The truck's maker wants a plain, flat name panel low on the black plastic front cover, where it is seen from across an aisle.
- It lies in a recess 13 mm deep over the middle 80 mm. The cover's face curves back to either side, so the recess is only 0.4 mm deep at 137 mm from its centre and runs out at 140 mm, with no wall at its ends. About the recess's centre, the floor's outline has corners at (±70, ±41) mm, rounded with 400 mm, and at (±141, ±27) mm, rounded with 14 mm.
- The walls rise at 45° and meet the floor in a 4 mm radius.
- The panel must lie flat on the floor and look parallel to the recess's edge.
- It is glued to the floor with an elastic adhesive 0.5 mm thick, which lets the plastic grow with the heat.
- It is wiped with ordinary cleaners and may be brushed by passing goods; it carries no load.
- 200 a year, 5 to 40 °C.

If the panel filled the floor's outline, its edge would ride up on the radius at the foot of the walls. That radius takes 1.7 mm of the floor. I set the panel's edge 4 mm inside the outline all round, so it lies flat with 2.3 mm to spare and the gap looks even. That makes it 274 mm long and 74 mm high.

It is 1.5 mm aluminium, cut by laser and powder coated grey. The sheet stays flat at that length. Sheet and adhesive are 2.0 mm thick, so in a recess 13 mm deep, which is only 0.4 mm deep at the panel's ends, those ends would stand 1.6 mm proud and passing goods could catch them. I therefore ask the cover's designer to make the recess 16 mm deep in the middle, with the same floor outline. The panel then sits 14 mm below the cover's face in the middle and 1.4 mm below it at the ends, and its own shape stays the same. For 200 a year a laser program costs next to nothing, where a moulded or stamped badge would need a tool. There are no holes, so the face stays plain.

The part in FreeCAD (millimetres):

```python
"""Badge."""

import math

import FreeCAD as App
import Part
from FreeCAD import Vector

T1 = 1.52
DENT_R = 4
BADGE = [(70, -41, 400), (141, -27, 14), (141, 27, 14), (70, 41, 400)]


def both(half):
    """The right half of an outline, followed by its mirror image."""
    return [*half, *[(-p[0], *p[1:]) for p in reversed(half)]]


def outline(corners):
    """A face through corners (u, v, radius), rounded at each one."""
    points = [Vector(u, v, 0) for u, v, _ in corners]
    arcs = []
    for i, corner in enumerate(corners):
        p, radius = points[i], corner[2]
        back = (points[i - 1] - p).normalize()
        ahead = (points[(i + 1) % len(points)] - p).normalize()
        half_angle = back.getAngle(ahead) / 2
        length = radius / math.tan(half_angle)
        middle = (back + ahead).normalize() * (radius / math.sin(half_angle) - radius)
        arcs.append((p + back * length, p + middle, p + ahead * length))

    edges = []
    for i, arc in enumerate(arcs):
        edges.append(Part.Arc(*arc).toShape())
        edges.append(Part.LineSegment(arc[2], arcs[(i + 1) % len(arcs)][0]).toShape())
    return Part.Face(Part.Wire(edges))


badge = outline(both(BADGE)).makeOffset2D(-DENT_R).extrude(Vector(0, 0, T1))

result = badge
Part.show(result)
```
